- Closes the top of a floor robot's right wheel well and traps the swinging arm that carries the wheel.
- Datum: x rearward from the wheel's axle, y right from the robot's middle, z up from the floor.
- The well's rim lies at z 29.1, from x -76 to 38.5 and y 98.3 to 139, its outer rear corner cut off by 14.5 × 18. It has the lower halves of the arm's two bearings, on an axis along y at x -55.9, z 29.1: journals of 31.4 mm inboard and 8 mm outboard.
- Screw posts for 2.9 mm screws: (-34, 94.2), (34.2, 133.2), (-15, 143).
- The arm's end, radius 21, is 56 mm from the pivot. It must stop 5° above level, and 28° below its normal 4°.
- The tyre, 66 × 16 at y 110, rises to z 67.
- A lever on the arm, 4 mm thick, y 119–131, swings from 15° ahead of upright to 14° behind it. A spring pulls it rearward with 14 N at y 128.5, z 61.1; its other end needs an anchor at x 12.
- A microswitch, 5.8 mm thick with two 2 mm holes 6.5 mm apart, must sense full drop.
- A sensor's cable, 2.9 mm wide, crosses the roof along y at x -71.2.
- Deck ribs lie at z 65.
- 100,000 a year.

This cap has to be bearing half, end stop and spring anchor at once, so it is one ABS moulding with 2.5 mm walls and a 2 mm roof.

The roof's height follows from the upper stop. At 5° the arm's end reaches 29.1 + 56 sin 5° + 21 = 55 mm, and there it meets the roof's underside. The lever passes through a slot whose rear edge stops it at full drop. The tyre is taller than the roof, so it has its own window, with 0.8 mm or more beside it.

The half-round seats are 0.4 mm larger than their journals. Three ears take the screws.

The spring hooks into an eye on a post 8 wide and 3 thick. The pull acts 4.1 mm above the roof: 14 × 4.1 / 12 = 5 MPa at the root, low enough for a load that never goes away. A window under the eye lets a core blade form it without a slide.

A peg and a screw hole seat the microswitch on the roof beside the lever, and two prongs hold a cable.

The model, in CadQuery:

```python
"""Right wheel housing."""

import math
import cadquery as cq

WALL, THIN, DRAFT = 2.5, 2.0, 0.6  # shell wall, wall of small housings, draft in degrees
SLOPE = math.tan(math.radians(DRAFT))
COVE = 1
CLEAR = 3.2
TINY_BOSS, TINY_PILOT, TINY_DEPTH = 4.4, 1.5, 4.3  # for the 1.9 screws of the microswitches
LAND = 2.4  # length of a moulded seat that has no draft
SW_PEG = 1.9
PINION_TEETH = 12
STAGES = [(0.5, 48), (0.6, 50), (0.8, 44)]  # module, teeth of the wheel
CENTRES = [m * (PINION_TEETH + z) / 2 for m, z in STAGES]
CASE_Z = 13
WHEEL_R = 33
ARM_L, ARM_TILT, ARM_Y, ARM_DROP, ARM_RISE = sum(CENTRES), 4, 119, 28, 1  # degrees; drop and rise count from the normal tilt
PIVOT_X, PIVOT_Z = -ARM_L * math.cos(math.radians(ARM_TILT)), WHEEL_R - ARM_L * math.sin(math.radians(ARM_TILT))
ARM_END_R = 21
JOURNAL_D = 31.4
TRUNNION_D = 8
LEVER_L = 33
LEVER_W = 4
LEVER_LEAN = ARM_DROP / 2
SPRING_OUT = 9.5
WELL_X0, WELL_X1, WELL_Y0, WELL_Y1, WELL_CHAMFER = -76, 38.5, 98.3, 139, (14.5, 18)
ROOF_Z = PIVOT_Z + ARM_L * math.sin(math.radians(ARM_TILT + ARM_RISE)) + ARM_END_R + THIN
HOUSING_SCREWS, HOUSING_ROOTS = [(-34, 94.2), (34.2, 133.2), (-15, 143)], [(-34, 99.2), (30.3, 130.1), (-15, 138)]  # and where their ears meet the wall
SPRING_Z = PIVOT_Z + LEVER_L * math.cos(math.radians(LEVER_LEAN))
SPRING_X1 = 14.5
DROP_SWITCH_X, DROP_SWITCH_Y, ROOF_CLIP_X = -39.6, 116, -71.2


def polar(r, angle, origin=(0, 0)):
    return origin[0] + r * math.cos(math.radians(angle)), origin[1] + r * math.sin(math.radians(angle))


def level(z):
    return cq.Workplane("XY", origin=(0, 0, z))


def plate(x0, x1, y0, y1, z0, z1):
    return level(z0).center((x0 + x1) / 2, (y0 + y1) / 2).rect(x1 - x0, y1 - y0).extrude(z1 - z0)


def hull(z, a, ra, b, rb):
    """The outline of a band laid round two circles, at height z."""
    way = math.degrees(math.atan2(b[1] - a[1], b[0] - a[0]))
    side = math.degrees(math.acos((ra - rb) / math.dist(a, b)))
    return (
        level(z)
        .moveTo(*polar(ra, way + side, a))
        .threePointArc(polar(ra, way + 180, a), polar(ra, way - side, a))
        .lineTo(*polar(rb, way - side, b))
        .threePointArc(polar(rb, way, b), polar(rb, way + side, b))
        .close()
    )


SW_PITCH = 6.5  # between the mounting holes


def well_outline(inset):
    x0, x1, y0, y1, (cx, cy) = WELL_X0 + inset, WELL_X1 - inset, WELL_Y0 + inset, WELL_Y1 - inset, WELL_CHAMFER
    outline = cq.Sketch().polygon(
        [(x0, y0), (x1, y0), (x1, WELL_Y1 - cy - inset / 3), (WELL_X1 - cx - inset / 2, y1), (x0, y1), (x0, y0)]
    )
    if inset > 0:
        outline = outline.vertices("not (<X and >Y)").fillet(1.5 * COVE).reset()
    return outline.vertices("<X and >Y").fillet(7 - inset).reset()


def saddles():
    """Seats of the arm's sleeve and trunnion, half in the chassis and half in the housing."""
    sleeve = cq.Workplane("XZ", origin=(PIVOT_X, WELL_Y0 - 2, PIVOT_Z)).circle((JOURNAL_D + 0.4) / 2).extrude(-7)
    trunnion = cq.Workplane("XZ", origin=(PIVOT_X, WELL_Y1 - 4, PIVOT_Z)).circle((TRUNNION_D + 0.4) / 2).extrude(-4.6)
    return sleeve.union(trunnion)


ANCHOR_WINDOW = (SPRING_X1 - 4.6, SPRING_X1, ARM_Y + SPRING_OUT - 2.4, ARM_Y + SPRING_OUT + 2.4)


def make_right_wheel_housing():
    lean, under, y = math.radians(LEVER_LEAN), ROOF_Z - THIN, ARM_Y + SPRING_OUT
    stop = PIVOT_X + (ROOF_Z - PIVOT_Z) * math.tan(lean) + LEVER_W / 2 / math.cos(lean)

    # shell with its screw ears
    body = level(PIVOT_Z).placeSketch(well_outline(0)).extrude(ROOF_Z - PIVOT_Z, taper=DRAFT)
    for at, root in zip(HOUSING_SCREWS, HOUSING_ROOTS):
        body = body.union(hull(PIVOT_Z, at, 3.6, root, 4.5).extrude(WALL))
    hollow = (
        level(PIVOT_Z)
        .placeSketch(well_outline(WALL))
        .extrude(under - PIVOT_Z, taper=DRAFT)
        .faces(">Z")
        .edges()
        .fillet(COVE)
    )
    body = body.cut(hollow).cut(saddles())
    body = body.cut(level(PIVOT_Z).pushPoints(HOUSING_SCREWS).circle(CLEAR / 2).extrude(WALL))

    # windows in the roof
    body = (
        body.cut(plate(-28, 28, WELL_Y0 + 2.8, ARM_Y - 0.2, under - COVE, ROOF_Z).edges("|Z").fillet(1))
        .cut(plate(PIVOT_X - 11.6, stop, ARM_Y - 0.6, ARM_Y + CASE_Z, under, ROOF_Z))
        .cut(plate(*ANCHOR_WINDOW, under, ROOF_Z))
    )

    # spring anchor
    anchor = level(ROOF_Z).center(SPRING_X1 + 1.5, y).rect(3, 8).extrude(SPRING_Z + 2 - ROOF_Z, taper=DRAFT)
    eye = (
        hull(SPRING_Z - 1.2, (SPRING_X1 + 0.5, y), 1.9, (SPRING_X1 - 2.3, y), 1.85)
        .moveTo(SPRING_X1 - 2.3, y)
        .circle(0.7)
        .extrude(2.4)
    )
    body = body.union(anchor).union(eye)

    # cable clip: two prongs; the cable runs between them along y
    for s in (1, -1):
        prong = level(ROOF_Z).center(ROOF_CLIP_X + s * (3.5 + 1.6) / 2, WELL_Y0 + 6).rect(1.6, 4).extrude(6, taper=DRAFT)
        body = body.union(prong)

    # peg and pilot hole of the microswitch
    peg = level(ROOF_Z).center(DROP_SWITCH_X, DROP_SWITCH_Y + SW_PITCH / 2).circle(SW_PEG / 2).extrude(LAND)
    screw_y = DROP_SWITCH_Y - SW_PITCH / 2
    high = TINY_DEPTH + 1.2 - THIN
    boss = cq.Solid.makeCone(
        TINY_BOSS / 2,
        TINY_BOSS / 2 - high * SLOPE,
        high,
        cq.Vector(DROP_SWITCH_X, screw_y, under),
        cq.Vector(0, 0, -1),
    )
    hole = (
        cq.Workplane("XZ", origin=(DROP_SWITCH_X, screw_y, ROOF_Z))
        .polyline(
            [
                (0, 0),
                (TINY_PILOT / 2 + 0.35, 0),
                (TINY_PILOT / 2, -0.35),
                (TINY_PILOT / 2 - SLOPE * TINY_DEPTH, -TINY_DEPTH),
                (0, -TINY_DEPTH),
            ]
        )
        .close()
        .revolve(360, (0, 0), (0, 1))
    )
    return body.union(peg).union(cq.Workplane(obj=boss)).cut(hole)


result = make_right_wheel_housing()
```
